The front and rear of a rotary mower deck must let grass through but hold back stones and clippings. Design the flexible closure; the same piece serves both ends.

Heights are above ground with the cutting edges at 75 mm. The deck's side skirts stand 784 mm apart inside and end at 55 mm. Five M6 screws hold the closure at 146 mm height, at the middle and at ±175 and ±350 mm. Above them the flat of the lip ends at 168 mm. A 24 mm high steel strip, centred on the screws, clamps it. The whole deck can go 45 mm lower.

Expect sun, ozone, wet grass and constant flexing. Two per machine, 600 a year.

It has to bend for grass and fall back by itself, so it is a plain flap of 4 mm EPDM, which stands sun and ozone. A steel-rule die cuts outline and holes in one stroke. It asks only for 3 mm corner radii.

The flap is 776 mm wide and leaves 4 mm at each skirt, so it can swing without rubbing. It hangs 85 mm below the screws, to 61 mm. That is 14 mm below the cutting edges, so it covers their plane, yet 6 mm above the skirts' ends. At the lowest setting it still clears the ground by 16 mm.

Above the screws it rises 16 mm, past the clamping strip and short of the bend. The five 6.6 mm holes match the screws. I leave it unslit, so that there are no gaps for stones within its width. The width follows from the gaps beside it: a 760 mm flap would leave 12 mm at each skirt, and a smaller stone could fly out there. The 4 mm let only grit through.

The model, in CadQuery:

```python
"""Curtain. The origin is at the middle screw, 146 mm above ground; y points up."""

import cadquery as cq

CLEAR = {3: 3.4, 4: 4.5, 5: 5.5, 6: 6.6, 8: 9, 10: 11, 12: 13.5, 16: 17}  # clearance hole for each thread
RUBBER_R = 3
CURTAIN_BOLTS = (-350, -175, 0, 175, 350)
CURTAIN_T = 4
CURTAIN_W = 776  # 4 mm free at each skirt: it swings, and stones stay in
CURTAIN_H = 85
CURTAIN_RIM = 16

curtain = (
    cq.Workplane("XY")
    .center(0, (CURTAIN_RIM - CURTAIN_H) / 2)
    .rect(CURTAIN_W, CURTAIN_H + CURTAIN_RIM)
    .extrude(CURTAIN_T)
    .edges("|Z")
    .fillet(RUBBER_R)
)
bolt_holes = (
    cq.Workplane("XY")
    .pushPoints([(y, 0) for y in CURTAIN_BOLTS])
    .circle(CLEAR[6] / 2)
    .extrude(CURTAIN_T)
)

result = curtain.cut(bolt_holes)
```
